- Joins a plastic camera head to the spindle that tilts it.
- Datum: the tilt axis, and the flange's face on the joint's side.
- Spindle: 23.5 mm across; it reaches 3 mm beyond that face. Four M2.5 bolts on a 14 mm circle pass through it into the servo. They carry all the torque and must not loosen.
- Head: a flat round pad, 70 mm across, with M4 threads at (±28, ±12). A pocket 22 mm across and 3 mm deep leaves room for bolt heads.
- Two stop pins in the fixed side, on a 44 mm circle, must be met by a 4 mm pin that turns with the head, at (-22, 0).
- Load: 3.5 N m at most from the servo; a 100 N hand, up to 102 mm out from the pad.
- Up to 75 mm across is free.
- 50 a year, damp air.

Plastic creeps under bolt heads, and the four small bolts would lose their grip. So they clamp metal only: spindle, and 3.5 mm of flange floor. The head is fastened separately, further out, by M4 screws that pull it against the flange from the joint's side.

The disc is 6061-T6, 70 mm across like the pad, and 6.5 mm thick: 3 mm for the spindle's recess and 3.5 mm of floor. The recess is 23.7 mm wide and centres the head on the spindle. It is milled from plate, with recess and holes in one set-up, so the head's screws and the stop pin lie true to the axis.

The hand acts 105.5 mm from the spindle's end, and its 10.6 N m tries to lever the flange off about the spindle's rim. The worst case is a head tilted by 45 degrees, where one bolt alone lies furthest from that rim. It then takes about 305 N, which M2.5 bears easily. The stop pin is pressed into a 4 mm hole right through. The rest is anodised.

The part in CadQuery (millimetres):

```python
"""Head flange."""

import math
import cadquery as cq

SIDES = (-1, 1)
CLEAR = {2.5: 2.9, 3: 3.4, 4: 4.5, 5: 5.5, 6: 6.6, 8: 9}


def grid(a, b):
    """The four corners of a pattern a by b."""
    return [(i * a / 2, j * b / 2) for i in SIDES for j in SIDES]


def ring(d, count, start=0):
    """Evenly spaced spots on a circle."""
    return [(d / 2 * math.cos(a), d / 2 * math.sin(a)) for a in (math.radians(start + 360 * k / count) for k in range(count))]


HORN_BOLTS = ring(14, 4, 45)
SPINDLE_D = 23.5
SPINDLE_SINK = 3
JOINT_FLOOR = 3.5
SOCKET_D = SPINDLE_D + 0.2
PIN_D = 4
PIN_CIRCLE = 44
TILT_DOGS = ring(PIN_CIRCLE, 1, 180)
FLANGE_D, FLANGE_T, FLANGE_SCREWS = 70, SPINDLE_SINK + JOINT_FLOOR, grid(56, 24)  # the horn bolts clamp metal only


def spindle_socket(body):
    """Cuts the recess for a spindle's flange, and its bolt holes, into the underside of a body."""
    return (
        body.faces("<Z").workplane(origin=(0, 0, 0))
        .hole(SOCKET_D, SPINDLE_SINK)
        .pushPoints(HORN_BOLTS)
        .hole(CLEAR[2.5], SPINDLE_SINK + JOINT_FLOOR)
    )


flange = cq.Workplane("XY").circle(FLANGE_D / 2).extrude(FLANGE_T)
flange = spindle_socket(flange)
flange = (
    flange.faces(">Z").workplane(origin=(0, 0, 0))
    .pushPoints(FLANGE_SCREWS)
    .hole(CLEAR[4], FLANGE_T)
    .pushPoints(TILT_DOGS)
    .hole(PIN_D, FLANGE_T)
)

result = flange
```
